- Stiffens a front corner of a vehicle's sheet steel shell and fixes it to the chassis deck.
- Datum: vehicle centre line, and the shell's inner front face at deck height; distances run outward and rearward.
- Shell: 2 mm steel, inner side face at 448, inner corner R158. Its front leans back 5 degrees as it rises.
- Deck: top face level, front edge 24 back. Two 7 mm holes at 362 and 415 out, 217 back, reached only from below.
- A chassis side plate, fillet-welded to the deck, starts 189 back; its inner face is at 438, its outer face against the shell.
- The shell weighs about 20 kg, has one such part in each front corner and one screw in each flank behind. People lean on it.
- It slides on from the front and must come off again.
- 300 a year.

The part must hold the corner's shape and reach back to holes that lie inside the side plate. One flat plate on the deck does both. It is laser-cut from 6 mm S235, which welds to the shell and is thick enough for an M6 thread.

Its outer edge follows the shell's corner at R158.5, with 20 mm of straight at each end: nearly 290 mm of edge to weld in short runs, so the thin skin is held in shape without much heat in one place.

Behind the corner the edge steps in by 20 mm and the tail runs on inside the side plate, 10 mm clear of it. That leaves room for the plate's weld in the corner above the deck: a fillet with a throat of 5 mm, half the plate's thickness, is 7 mm wide. A tail only 1 mm clear would run into it and stop the shell over 40 mm short. The outer screw keeps 13 mm from its middle to the tail's edge, still more than twice its diameter. The step starts about 10 mm ahead of the plate, so the shell can slide fully home. Two tapped holes in the tail take screws from under the deck, which leaves no screw heads on the visible front.

With no bends, and threads right through, the same piece turned over serves the other corner.

CAD program (CadQuery, mm):

```python
"""Shell gusset. Welded into a corner of the shell. Its tail runs back inside the side plate, where it is screwed from under the drive plate, which is the deck.
x = 0 is the vehicle's centre line, y = 0 the front of its bumper, 281 ahead of the shell's inner face at deck height, and the finished plate's z = 0 the deck's top.
The heights in FRONT_AT, DRIVE_PLATE_Z and shell_inside count from the floor, 442 below that."""

import math
import cadquery as cq

HALF, CORNER_R, SKIN = 450, 160, 2
FRONT_AT, LEAN = (272, 362), 5
GUSSET_SCREWS = [(x, 498) for x in (362, 415)]
SHEET_T = 6
SIDE_IN = 438
WELD_ROOM = 10  # from the side plate to the tail; the plate's weld to the deck, 7 wide, lies between them
DRIVE_PLATE_Z = 427
DRIVE_PLATE_T = 15
DRIVE_PLATE_TOP = DRIVE_PLATE_Z + DRIVE_PLATE_T


def tan(angle):
    return math.tan(math.radians(angle))


def shell_inside(z):
    """The y of the shell's inner face on the centre line, at this height."""
    return FRONT_AT[0] + (z - FRONT_AT[1]) * tan(LEAN) + SKIN


front, side, r = shell_inside(DRIVE_PLATE_TOP + SHEET_T) + 0.2, HALF - SKIN - 0.1, CORNER_R - SKIN + 0.5
step, tail = front + r + 20, GUSSET_SCREWS[0][1] + 17

# a corner's third number rounds it
points = [
    (side - r - 20, front),
    (side, front, r),
    (side, step),
    (SIDE_IN - WELD_ROOM, step, 4),
    (SIDE_IN - WELD_ROOM, tail, 10),
    (side - 103, tail, 10),
    (side - 103, step - 30, 20),
    (side - r - 20, front + 70),
]

result = (
    cq.Workplane("XY")
    .polyline([p[:2] for p in points])
    .close()
    .pushPoints(GUSSET_SCREWS)
    .circle(6 / 2)
    .extrude(SHEET_T)
)
for x, y, *own in points:
    if own:
        result = result.edges(cq.selectors.NearestToPointSelector((x, y, SHEET_T / 2))).fillet(own[0])
```
